- Finger knob that locks the volume stop of a bottle-top dispenser; half a turn frees it.
- Datum: the face of the pointer that it presses on, square to the bolt.
- Bolt: M4, pitch 0.7 mm, standing 8.3 mm out of that face.
- Thread: a bought brass M4 insert, 5 mm outside and 6 mm long, flush with the pressing face.
- The pointer is a 14 mm disc whose top edge, 7 mm above the bolt, must stay visible.
- Tightened by two fingers to 0.2 N m, at most 0.3 N m. At 0.2 N m the bolt pulls about 145 N.
- Gloved hands, acid and solvent splashes, 15 to 40 °C, and steam at 121 °C.
- Quantity: 20,000 a year.

Two fingers must reach 0.3 N m without hiding the pointer's edge 7 mm from the axis. The knob is therefore 13.6 mm across at the foot and tapers to 11 mm over a length of 15.5 mm. On a mean diameter of about 12 mm each finger pushes 300 / 12 = 25 N, so twelve flutes give grip. They deepen toward the tip and draw straight out of the mould.

It is moulded in autoclavable PP. A thread in PP would wear with daily locking, so the brass insert is set hot and the plastic flows into its knurl. A 5 mm hole would be as wide as the insert, so no plastic would be displaced and the insert could turn or pull out. The hole is therefore 4.6 mm, 0.4 mm less than the insert. At 145 N the shear around the insert is 145 / (π × 5 × 6) = 1.5 MPa.

The hole runs on to 13.5 mm, so the bolt's end, at 8.3 mm, never touches the roof.

Only a foot 11.6 mm across presses on the pointer. The rim stands 0.4 mm back, and the mould parts there, which keeps any flash off the rubbing face.

The part in CadQuery (millimetres):

```python
"""Volume knob."""

from math import degrees
import cadquery as cq

KNOB_D, KNOB_TIP_D, KNOB_L, KNOB_FOOT, KNOB_FLUTES = 13.6, 11, 15.5, 0.4, 12
BOLT_D = 4
INSERT_D, INSERT_L = 5, 6
INSERT_MELT = 0.4  # on the diameter, plastic that flows into the insert's knurl

r, tip, hole = KNOB_D / 2, KNOB_TIP_D / 2, (INSERT_D - INSERT_MELT) / 2

flute = cq.Solid.makeCone(0.85, 1, KNOB_L).rotate(
    cq.Vector(0, 0, 0), cq.Vector(0, 1, 0), -degrees((r - tip) / KNOB_L) - 1
)
flutes = (
    cq.Workplane("XY", origin=(0, 0, 1.6))
    .polarArray(r + 0.1, 0, 360, KNOB_FLUTES)
    .eachpoint(lambda loc: flute.moved(loc))
)

points = [
    (hole, 0),
    (r - 1, 0),
    (r - 0.9, KNOB_FOOT),
    (r, KNOB_FOOT),
    (tip, KNOB_L - 0.4),
    (0, KNOB_L),
    (0, KNOB_L - 2),
    (BOLT_D / 2 + 0.2, KNOB_L - 2),
    (hole, INSERT_L + 1),
]
profile = cq.Wire.makePolygon([cq.Vector(x, 0, z) for x, z in points], close=True)
rim = [v for v in profile.Vertices() if abs(v.Z - (KNOB_L - 0.4)) < 1e-4]
profile = profile.fillet2D(1.2, rim)

knob = (
    cq.Workplane("XZ")
    .add(profile)
    .toPending()
    .revolve(360, (0, 0, 0), (0, 1, 0))
    .cut(flutes)
)

result = knob
```
